Eighty a year of these pins position sheet-metal parts in a welding fixture. Each stands in a reamed 25 mm hole through a 20 mm steel plate that can be reached from below. The part's underside lies 335 mm above the plate; the pin passes two sheets, the upper one ending 60 mm higher, through 16.1 mm holes at one end of the part and through slots as wide and 20 mm long at the other. Parts are dropped on by hand all day, amid spatter. When the table brakes, a part of 250 kg can push sideways with 750 N, anywhere in those 60 mm.

Height, fit and wear all sit on one axis, so the locator is turned from C45 in one piece, and its pin is induction hardened against the sheets' edges.

The pin is 16 mm in diameter and 74 long. Its last 10 mm taper to 8 mm to catch the hole, which still leaves 4 mm of full diameter above the upper sheet. A 28 mm shoulder at 335 mm supports the part, and below it the body widens to 36 mm.

At the pin's root the push gives 750 × 60 / 402 = 112 MPa, and at the body's foot 750 × 395 / 4,580 = 65 MPa.

A 24.98 mm spigot centres it in the plate. It is 18 mm long, 2 short of the plate's underside, so an M12 screw from below pulls the collar down tight. The screw's 18 mm head would slip into the 25 mm hole, so it bears on a thick washer, 35 mm wide and 5 thick, that spans the hole.

The part in FreeCAD (millimetres):

```python
"""Locator."""

import FreeCAD as App
import Part
from FreeCAD import Vector

PITCH = {3: 0.5, 4: 0.7, 5: 0.8, 6: 1, 8: 1.25, 10: 1.5, 12: 1.75, 16: 2}  # ISO 261 coarse
LEAD_IN = 0.8  # chamfer on seats and spigots


def half_section(points):
    """The (r, z) section of a round piece, ready to revolve about Z."""
    corners = [Vector(r, 0, z) for r, z in points]
    return Part.Face(Part.makePolygon(corners + corners[:1]))


def drill(shape, z, d, depth):
    """Cuts a tapped hole up from z. A blind thread has its drill's run-out under it."""
    thread = Part.makeCylinder(d / 2, depth, Vector(0, 0, z))
    run_out = Part.makeCylinder(tap_drill(d) / 2, 2 * PITCH[d], Vector(0, 0, z + depth))
    return shape.cut(thread).cut(run_out)


def tap_drill(m):
    return round(m - PITCH[m] + 0.01, 1)


FIXTURE_T = 20
WORK_HAT = (100, 60)
WORK_Z = 335
LOCATOR_D = 36
LOCATOR_PIN = (16, WORK_HAT[1] + 14)
LOCATOR_SPIGOT = (25, FIXTURE_T - 2)
LOCATOR_SECTION = [(0, -LOCATOR_SPIGOT[1]), (LOCATOR_SPIGOT[0] / 2 - LEAD_IN, -LOCATOR_SPIGOT[1]), (LOCATOR_SPIGOT[0] / 2 - 0.01, LEAD_IN - LOCATOR_SPIGOT[1]), (LOCATOR_SPIGOT[0] / 2 - 0.01, 0), (LOCATOR_D / 2, 0),
                   (LOCATOR_D / 2, WORK_Z - 20), (14, WORK_Z - 12), (14, WORK_Z), (LOCATOR_PIN[0] / 2, WORK_Z), (LOCATOR_PIN[0] / 2, WORK_Z + LOCATOR_PIN[1] - 10), (4, WORK_Z + LOCATOR_PIN[1]), (0, WORK_Z + LOCATOR_PIN[1])]
LOCATOR_TAP = (12, 26)

locator = half_section(LOCATOR_SECTION).revolve(Vector(0, 0, 0), Vector(0, 0, 1), 360)
locator = drill(locator, -LOCATOR_SPIGOT[1], *LOCATOR_TAP)

result = locator
Part.show(result)
```
